Design the housing of a small relief valve for a cryopump's vacuum vessel. It must open at 0.16 bar gauge and seal against high vacuum at all other times. Distances are along its axis from the sealing seat.

- Inlet pipe: 304, 18 mm outside, ending 7 mm before the seat. Permanent gas-tight joint.
- Poppet: its O-ring seals on a 15 mm circle. A metal nose 14.1 mm across needs a stop on the seat, to limit the squeeze. Its 18 mm disc lifts 3 mm.
- Cap: screws in with an M22 x 1 plug 7 mm long, up to a 30 mm shoulder. The spring bears on the cap 2 mm inside that shoulder, and this face must stand 17 mm from the seat.
- Six 3 mm vents in the cap, 42 mm² in all, limit the flow. The housing must not throttle it further.
- Gas: nitrogen up to 60 °C and released process gas.
- 400 housings a year.

The opening pressure depends on how far the spring is squeezed, and so on the length from seat to cap. The rim that stops the cap is 19 mm from the seat, which puts the spring's face at 17 mm. Seat and thread are turned in one chucking, so this length holds and the cap sits square to the seat.

The body is 304, for the weld to the pipe and for clean vacuum.

The passage is 12 mm across. That gives 113 mm² against the vents' 42, and leaves a ledge 1 mm wide under the poppet's 14.1 mm nose. Beyond the seat the chamber is 21 mm, the tapping size of the thread, so one bore serves both. Round the 18 mm disc it leaves 92 mm². The thread is 9 mm deep for the 7 mm plug.

The pipe enters a socket 18.1 mm across and 5 mm deep. Outside are a 52 mm disc at the pipe end, a neck of 26 and 24 mm, and a 30 mm head.

The model, in build123d:

```python
"""Relief body. z = 0 is its pipe end; the sealing seat is at z = 12 and the rim that stops the cap at z = 31."""

from build123d import *

M22F = (22, 1)
NPT = (10.3, 0.941)
NPT_DRILL = 8.7
SLIP = 0.1  # play of the pipe in its socket, on the diameter
ELBOW_D = 18
RELIEF_L = 31
RELIEF_D = 30
RELIEF_SOCKET = 5
RELIEF_SEAT = 12
RELIEF_DISC = (52, 4)
RELIEF_BORE = 12
TAP_SHORT = 9


def tap_drill(thread):
    return NPT_DRILL if thread == NPT else round(thread[0] - thread[1], 1)


UP = (Align.CENTER, Align.CENTER, Align.MIN)


def barrel(z, *steps, mode=Mode.ADD):
    """Round steps upward from z, each given as (diameter, height where it ends)."""
    for d, end in steps:
        with Locations((0, 0, z)):
            Cylinder(d / 2, end - z, align=UP, mode=mode)
        z = end


def bore(z, *steps):
    barrel(z, *steps, mode=Mode.SUBTRACT)


def bevel(size, *rims):
    """Chamfers the round edges given as (diameter, z)."""
    rounds = edges().filter_by(GeomType.CIRCLE)
    chamfer([e for e in rounds for d, z in rims if abs(2 * e.radius - d) + abs(e.arc_center.Z - z) < 0.001], size)


with BuildPart() as p:
    barrel(0, RELIEF_DISC, (26, 16.5), (24, 18.5), (RELIEF_D, RELIEF_L))
    bore(0, (ELBOW_D + SLIP, RELIEF_SOCKET), (RELIEF_BORE, RELIEF_SEAT), (tap_drill(M22F), RELIEF_L - TAP_SHORT), (M22F[0], RELIEF_L))
    bevel(0.5, (RELIEF_DISC[0], 0), (RELIEF_D, RELIEF_L))

result = p.part
```
